The first gear on a toy's drive motor is yours. The motor's knurled shaft is 0.8 mm in diameter, with the knurl 0.05 mm proud of that, and stands 2.6 mm out of the can. The gear must stay fixed on it at 15,000 rpm and at a stall torque of about 0.2 mN·m.

It drives a 30-tooth crown gear of module 0.3 and 20° pressure angle, with a reduction of 3.75. The axes cross at right angles. Take the can's front face as datum: the crown's axis is 6.65 mm ahead of it, and the crown's teeth lie between 4.4 and 5.2 mm from that axis. Their tips come within 1.03 mm of the motor's axis, and the floor between them is 1.65 mm from it.

Noise matters and the grease is light. Two go into each toy, 400,000 a year.

A reduction of 3.75 from 30 teeth fixes the count at eight. Standard teeth would be badly undercut at that number, so the profile is shifted out by 0.45 module. The root radius becomes 0.96 mm and the tip 1.56 mm. Both clear the crown, by 0.07 and 0.09 mm.

PA6 runs quietly and stretches a little over a knurled shaft without cracking. The bore is 0.79 mm, a press fit on 0.8 mm that the knurl bites into, and leaves about 0.56 mm of material under the roots. A 0.2 mm chamfer at the can's end starts the shaft straight.

The gear is 2.0 mm long. Pressed flush with the shaft's tip it starts 0.6 mm from the can and covers the crown's teeth with room at both ends, so a small error in pressing depth does no harm. Load is no issue: 0.2 mN·m at a 1.2 mm pitch radius is 0.17 N. The plain spur form drops straight out of a mould parted at one end face.

The model, in OpenSCAD:

```openscad
// Motor pinion. Z = 0 is its end toward the can, 0.6 mm ahead of the can's front face; Z points along the shaft, away from the can.

$fn = 96;
eps = 0.1;

MODULE = 0.3;
PRESSURE = 20;
BACKLASH = 0.05;
MOTOR_TEETH = 8;
MOTOR_SHIFT = 0.45;
MOTOR_SHAFT = 0.8;
PINION_L = 2;

function polar(r, a) = r * [cos(a), sin(a)];

// The points of the arc, shorter than a half turn, from p through q to r.
function arc(p, q, r, steps = 24) =
    let (
        u = q - p,
        v = r - p,
        centre = p + [v.y * (u * u) - u.y * (v * v), u.x * (v * v) - v.x * (u * u)] / (2 * cross(u, v)),
        radius = norm(p - centre),
        start = atan2(p.y - centre.y, p.x - centre.x),
        end = atan2(r.y - centre.y, r.x - centre.x),
        sweep = (end - start + 540) % 360 - 180
    )
    [for (i = [0:steps]) centre + polar(radius, start + sweep * i / steps)];

// The outline of an involute spur gear with a tooth on +X.
module gear(teeth, shift = 0) {
    pitch = MODULE * teeth / 2;
    step = 360 / teeth;
    base = pitch * cos(PRESSURE);
    root = pitch - (1.25 - shift) * MODULE;
    tip = pitch + min(1 + shift, 1.2) * MODULE;

    function involute(r) = let (a = acos(min(1, base / r))) tan(a) * 180 / PI - a;
    function half(r) =
        (MODULE * (PI / 2 + 2 * shift * tan(PRESSURE)) - BACKLASH / 2) / (2 * pitch) * 180 / PI
        + involute(pitch) - involute(r);

    flank = [for (r = [root, (root + tip) / 2, tip]) [r, half(r)]];

    polygon([
        for (k = [0:teeth - 1])
            let (
                a = k * step,
                rising = [for (f = flank) polar(f[0], a - f[1])],
                falling = [for (f = flank) polar(f[0], a + f[1])]
            )
            each concat(
                arc(rising[0], rising[1], rising[2]),
                arc(falling[2], falling[1], falling[0])
            )
    ]);
}

// The chamfer of a bore of diameter d, at a mouth that opens against Z at Z = 0.
module lead_in(d, size) {
    translate([0, 0, -eps])
        cylinder(h = size + 2 * eps, r1 = d / 2 + size + eps, r2 = d / 2 - eps);
}

difference() {
    linear_extrude(PINION_L)
        gear(MOTOR_TEETH, MOTOR_SHIFT);
    translate([0, 0, -eps])
        cylinder(h = PINION_L + 2 * eps, d = MOTOR_SHAFT - 0.01);
    lead_in(MOTOR_SHAFT, 0.2);
}
```
